The foot of a six-axis robot arm stands on concrete, held by eight M24 anchors, and carries all that turns about the vertical axis. Heights count from the floor, radii from that axis. A reducer 500 mm across and 70 mm thick sits at height 260, with sixteen M16 screws on a 450 mm circle. Cables and an air hose come from sockets on one side: the main one 122 high, with a 40 mm hole and four M5 screws 132 mm apart across and 45 mm in height, two of M25x1.5 at 67, 100 mm to either side, and the air's G1/2 at 147, above one of these. An M8 earth stud sits below the main socket, at 52. The lines rise on the axis, where a clamp with a 60 mm spigot and two M5 screws 92 mm apart bears upward at 232. A stop block, 40 x 80 x 30 mm, slides ±82 mm sideways at radius 345 between two 50 mm buffers, under a cover seated at 274. Eight M8 screws hold the cover, 33 mm to either side of the track's middle line and 45 and 115 mm out from its centre. The block's finger, 24 x 40 mm, rises through the cover to 316. The arm's stop lug sweeps radii 300 to 372 above height 290, and pushes the finger along. An 8 mm gauge pin in the lug, at height 311, finds the arm's zero in a drilled cone on the side away from the sockets. Tilting moment is 24 kN m, torque 12 kN m. 25 a year.

The shape is a hollow bell with a cable way, a socket box and a stop's track. At 25 a year that suits a sand casting over one core, in ductile iron, which is stiff and tough enough for hard stops. Walls are about 13 mm, draft is 3°, and the seats carry 3 mm of stock for milling.

The foot is 830 mm square and 32 mm thick, with the anchors in pairs near its corners. Tilting loads the worst of them with 24 kN m x 0.450 m / 0.824 m² = 13.1 kN, when the arm reaches out over a corner. The reducer lies in a milled pocket on a shelf 28 mm thick, which gives the M16 threads their length; the worst screw sees about 13 kN. A bridge across the open middle holds the cable clamp on the axis.

The stop's track is milled into a tower that ends at 274, below the sweeping lug. Its round ends hold the buffers, so a blow goes straight into the iron.

The model, in CadQuery:

```python
"""Robot base."""

import math
import cadquery as cq

M5 = (5, 0.8, 4.2)
M8 = (8, 1.25, 6.8)
M16 = (16, 2, 14)
M25 = (25, 1.5, 23.5)
G12 = (20.955, 1.814, 19)  # ISO 228 G1/2
JIG_DRILL_POINT = 118
LEAD_IN = 0.4
EDGE_BREAK, RIM_BREAK = 0.2, 0.5  # on cut edges that a hand meets, and round the castings' milled faces
DRAFT = 3
STOCK = 3
WALL = 12
POCKET_R = 12
A1_GEAR_D, A1_CASE_CIRCLE = 500, 450
GEAR_T = 70
GEAR_PILOT = 8
GEAR_WALL = 28
CASE_SCREWS = 16
BASE_FOOT, FOOT_R, FOOT_T, BELL_R, BASE_H, ANCHOR_R, ANCHOR_PAIR, ANCHOR_D = 830, 150, 32, 345, 330, 450, 120, 26
SOCKET_BOX, SOCKET_BOX_X, SOCKET_Z = (250, 320, 200), 470, 125
MAIN_SOCKET_FIXING = (132, 45)
MAIN_SOCKET_HOLE = 40
AIR_INLET_AT = (-25, 100)
BUS_SOCKET_AT = (55, -100)
DATA_SOCKET_AT = (55, 100)
BASE_EARTH_AT = (70, 0)
TOWER = (260, 420, 274)
TOWER_X = 410
SLIDER_X = 345
SLIDER = (40, 80, 30)
SLIDER_PLAY = 0.5
SLIDER_TRAVEL = 82
SLIDER_BUFFER_D = 50
SIDES = (-1, 1)
STOP_COVER, STOP_COVER_SCREWS = (90, 370, 8), [(a * 33, b * y) for a in SIDES for b in SIDES for y in (45, 115)]
MASTER_PIN = 8
MASTER_DEPTH = 3
A1_MASTER_Z = 311
BRIDGE_TOP = 252
CLAMP_SCREWS = [(0, side * 46) for side in SIDES]
HARNESS_HOLE = 60


def half_section(points):
    """Radius and height round the half section of a turned piece; a third number on a corner is its own radius."""
    sketch = cq.Sketch().polygon([p[:2] for p in [*points, points[0]]])
    for p in points:
        if len(p) > 2:
            sketch = sketch.reset().vertices(cq.selectors.NearestToPointSelector((p[0], p[1], 0))).fillet(p[2])
    return sketch.reset()


def turned(points):
    return cq.Workplane("XZ").placeSketch(half_section(points)).revolve(360, (0, 0, 0), (0, 1, 0))


def level(z, x=0):
    return cq.Workplane("XY", origin=(x, 0, z))


def underside(z):
    return cq.Workplane(cq.Plane((0, 0, z), (1, 0, 0), (0, 0, -1)))


def drilling(d, depth):
    """A blind hole down from z = 0, with the drill's point."""
    tip = d / 2 / math.tan(math.radians(JIG_DRILL_POINT / 2))
    return turned([(0, 0), (0, -depth - tip), (d / 2, -depth), (d / 2, 0)]).val()


def tapped(thread, depth):
    """A blind tapped hole down from z = 0."""
    d, pitch, core = thread
    end = depth + 3 * pitch
    tip = core / 2 / math.tan(math.radians(JIG_DRILL_POINT / 2))
    return turned([(0, 0), (0, -end - tip), (core / 2, -end), (core / 2, -depth), (d / 2, -depth), (d / 2, 0)]).val()


def circle_of(radius, count):
    return [(radius * math.cos(a), radius * math.sin(a)) for a in (math.tau * (k + 0.5) / count for k in range(count))]


def pocket(length, width, radius=POCKET_R):
    return cq.Sketch().rect(length, width).vertices().fillet(radius)


def base_box(size, front, wall, height):
    """The socket box, or the trailing stop's tower."""
    footprint = pocket(size[0] - 2 * wall, size[1] - 2 * wall, 32 - wall)
    return level(-STOCK, front - size[0] / 2).placeSketch(footprint).extrude(height, taper=DRAFT)


CENTRED = [(0, 0)]
A1_SEAT = BASE_H - GEAR_T
SOCKET_FACE = cq.Plane(
    cq.Location((SOCKET_BOX_X, 0, -STOCK))
    * cq.Location((0, 0, 0), (0, 1, 0), 90 - DRAFT)
    * cq.Location((-SOCKET_Z, 0, 0))
)
SOCKET_SCREWS = [(a * MAIN_SOCKET_FIXING[1] / 2, b * MAIN_SOCKET_FIXING[0] / 2) for a in SIDES for b in SIDES]
ANCHORS = [
    (
        ANCHOR_R * math.cos(a) - side * ANCHOR_PAIR / 2 * math.sin(a),
        ANCHOR_R * math.sin(a) + side * ANCHOR_PAIR / 2 * math.cos(a),
    )
    for a in (math.radians(45 + 90 * k) for k in range(4))
    for side in SIDES
]
SLIDER_DEPTH = SLIDER[2] + SLIDER_PLAY
SLIDER_BUFFERS = [(0, side * (SLIDER_TRAVEL + (SLIDER[1] + SLIDER_BUFFER_D) / 2)) for side in SIDES]
SLIDER_TRACK, STOP_COVER_SEAT = (SLIDER[0] + 2 * SLIDER_PLAY, 2 * SLIDER_BUFFERS[1][1]), (STOP_COVER[0] + 24, TOWER[1])
STOP_COVER_X = SLIDER_X + 10


def base_skin():
    r, under = A1_GEAR_D / 2, A1_SEAT - GEAR_WALL
    inner = A1_CASE_CIRCLE / 2 - 24
    # the reducer's seat as cast, from the relief in its middle out to the pilot's rim
    seat = [(inner - 6, A1_SEAT - 4), (inner, A1_SEAT + STOCK), (r - STOCK - 1, A1_SEAT + STOCK), (r - STOCK, A1_SEAT + GEAR_PILOT)]
    return (
        level(-STOCK).placeSketch(pocket(BASE_FOOT, BASE_FOOT, FOOT_R)).extrude(FOOT_T + STOCK, taper=DRAFT)
        .union(turned([(0, 0), (BELL_R + 40, 0), (BELL_R + 40, FOOT_T), (BELL_R + 17, FOOT_T, 12), (r + 46, under, 60), (r + 40, BASE_H - 2), (0, BASE_H - 2)]))
        .union(base_box(SOCKET_BOX, SOCKET_BOX_X, 0, SOCKET_BOX[2]))
        .union(base_box(TOWER, TOWER_X, 0, TOWER[2] + 2 * STOCK))
        .cut(turned([(0, under), (seat[0][0] - 2, under), *seat, (r + 22, seat[-1][1], 6), (r + 27, BASE_H), (0, BASE_H)]))
        # the bridge that clamps the harness
        .union(level(under).rect(36, 2 * inner + 10).extrude(BRIDGE_TOP - under, taper=DRAFT))
        .union(level(under).circle((HARNESS_HOLE + 34) / 2).extrude(BRIDGE_TOP - under, taper=DRAFT))
    )


def base_room():
    under = A1_SEAT - GEAR_WALL
    return (
        turned([(0, -50), (BELL_R + 10, -50), (BELL_R + 15, -STOCK), (A1_GEAR_D / 2 + 32, under, 15), (0, under)])
        .union(base_box(SOCKET_BOX, SOCKET_BOX_X, WALL, SOCKET_BOX[2] - WALL))
        .union(base_box(TOWER, TOWER_X, WALL + 2, TOWER[2] - SLIDER[2] - WALL))
    )


# the casting, milled flat underneath
base = base_skin().cut(base_room()).cut(level(0).rect(1200, 1200).extrude(-2 * STOCK))
base = base.newObject(base.faces("<Z").val().outerWire().Edges()).fillet(RIM_BREAK)

# seats of the reducer and the stop's cover
base = base.cut(level(A1_SEAT).circle(A1_GEAR_D / 2).extrude(GEAR_T))
base = base.cut(level(TOWER[2], STOP_COVER_X).placeSketch(pocket(*STOP_COVER_SEAT)).extrude(2 * STOCK))

# break the cover seat's outer edges, but not the inside corner at its step
step = STOP_COVER_X - STOP_COVER_SEAT[0] / 2
base = (
    base.edges()
    .filter(lambda e: e.Center().x > step - 0.1 and e.Center().z > TOWER[2] - 0.1)
    .filter(lambda e: e.Center().x > step + 0.1 or e.Center().z > TOWER[2] + 0.1)
    .fillet(EDGE_BREAK)
)

# the slider's track and buffers
base = base.cut(level(TOWER[2], SLIDER_X).placeSketch(pocket(*SLIDER_TRACK)).extrude(-SLIDER_DEPTH))
base = base.cut(level(TOWER[2], SLIDER_X).pushPoints(SLIDER_BUFFERS).circle(SLIDER_BUFFER_D / 2).extrude(-SLIDER_DEPTH))

# anchor holes, countersunk on both faces of the foot
for face in (level(FOOT_T), underside(0)):
    base = base.copyWorkplane(face).pushPoints(ANCHORS).cskHole(ANCHOR_D, ANCHOR_D + 2 * LEAD_IN, 90, FOOT_T / 2 + 6)

# the reducer's case screws, countersunk where the threads break through
base = (
    base.copyWorkplane(underside(A1_SEAT - GEAR_WALL))
    .pushPoints(circle_of(A1_CASE_CIRCLE / 2, CASE_SCREWS))
    .cskHole(M16[0], M16[0] + 2 * LEAD_IN, 90, GEAR_WALL + 6)
)
base = base.copyWorkplane(level(BRIDGE_TOP)).pushPoints(CENTRED).hole(HARNESS_HOLE, GEAR_WALL)

# through the wall of the socket box
for points, d in (
    (CENTRED, MAIN_SOCKET_HOLE),
    (SOCKET_SCREWS, M5[0]),
    ([AIR_INLET_AT], G12[0]),
    ([BUS_SOCKET_AT, DATA_SOCKET_AT], M25[0]),
    ([BASE_EARTH_AT], M8[0]),
):
    base = base.copyWorkplane(cq.Workplane(SOCKET_FACE)).pushPoints(points).hole(d, WALL + 6)

# blind holes: the stop cover's screws, the harness clamp's screws and the master pin
cover_screw, clamp_screw, master = tapped(M8, 20), tapped(M5, 11), drilling(MASTER_PIN, MASTER_DEPTH)
master_face = cq.Workplane(cq.Plane((-A1_GEAR_D / 2 - 42, 0, A1_MASTER_Z), (0, 1, 0), (-1, 0, 0)))
base = (
    base.copyWorkplane(level(TOWER[2], SLIDER_X))
    .pushPoints(STOP_COVER_SCREWS)
    .cutEach(lambda loc: cover_screw.moved(loc), True)
    .copyWorkplane(underside(A1_SEAT - GEAR_WALL))
    .pushPoints(CLAMP_SCREWS)
    .cutEach(lambda loc: clamp_screw.moved(loc), True)
    .copyWorkplane(master_face)
    .pushPoints(CENTRED)
    .cutEach(lambda loc: master.moved(loc), True)
)

result = base
```
